The outer wall of each outrigger housing is a 12 mm steel plate that meets walls and rubble first when the machine manoeuvres. Its middle has no support between two cross webs, whose facing edges lie at z 322 and 468. Please stiffen that area from outside.

Measure x from the housing's centre and z from the ground, in mm. Stay clear of these:
- the welded ends of two 20 mm axles at x ±112, z 462
- two pin caps, 42 across, at x ±226, z 415, which must come off with a key
- the legs, which turn about x ±262, z 305 and come in to x ±170 when folded up

A cover swings past 13 mm in front of the wall above z 446. The part stays on for life, outdoors. A machine has two such housings, so make 300 a year.

A flat patch welded on the face is enough; ribs would catch on rubble. It is laser-cut from 4 mm S355, which welds readily to the wall. Welded all round, it makes the wall 16 mm thick there. A solid plate would gain (16/12)³, about 2.4 times the bending stiffness. The patch is tied at its edge only, so it gains less. For a load at the patch's mid-height it would be about 1.9 times if the wall could tilt freely at the webs, but only about 1.1 times if they held it rigidly. They are welded to it, so the gain lies between.

It reaches from z 324 to 440, most of the way between the webs. The top edge stops 12 mm below the axles, which leaves room for their welds. The patch is 190 mm wide at the bottom and 236 at the top. At x ±118 it is still well short of the pin caps and the legs.

The corners are rounded, 25 mm below and 15 above, so that the weld can run round without stopping at a point. There are no holes for water to enter.

CAD program (FreeCAD, mm):

```python
"""Housing doubler, drawn flat: x and y are the brief's x and z, and the wall's face is at z 0 here."""

import FreeCAD as App
import Part
from FreeCAD import Vector

t = 4

outline = Part.makePolygon([
    Vector(95, 324, 0),
    Vector(118, 440, 0),
    Vector(-118, 440, 0),
    Vector(-95, 324, 0),
    Vector(95, 324, 0),
])
piece = Part.Face(outline).extrude(Vector(0, 0, t))

# The upright edges at the corners: y of the corners, radius
for y, r in [(324, 25), (440, 15)]:
    corners = [e for e in piece.Edges
               if abs(e.CenterOfMass.z - t / 2) < 0.01 and abs(e.CenterOfMass.y - y) < 0.01]
    piece = piece.makeFillet(r, corners)

result = piece
Part.show(result)
```
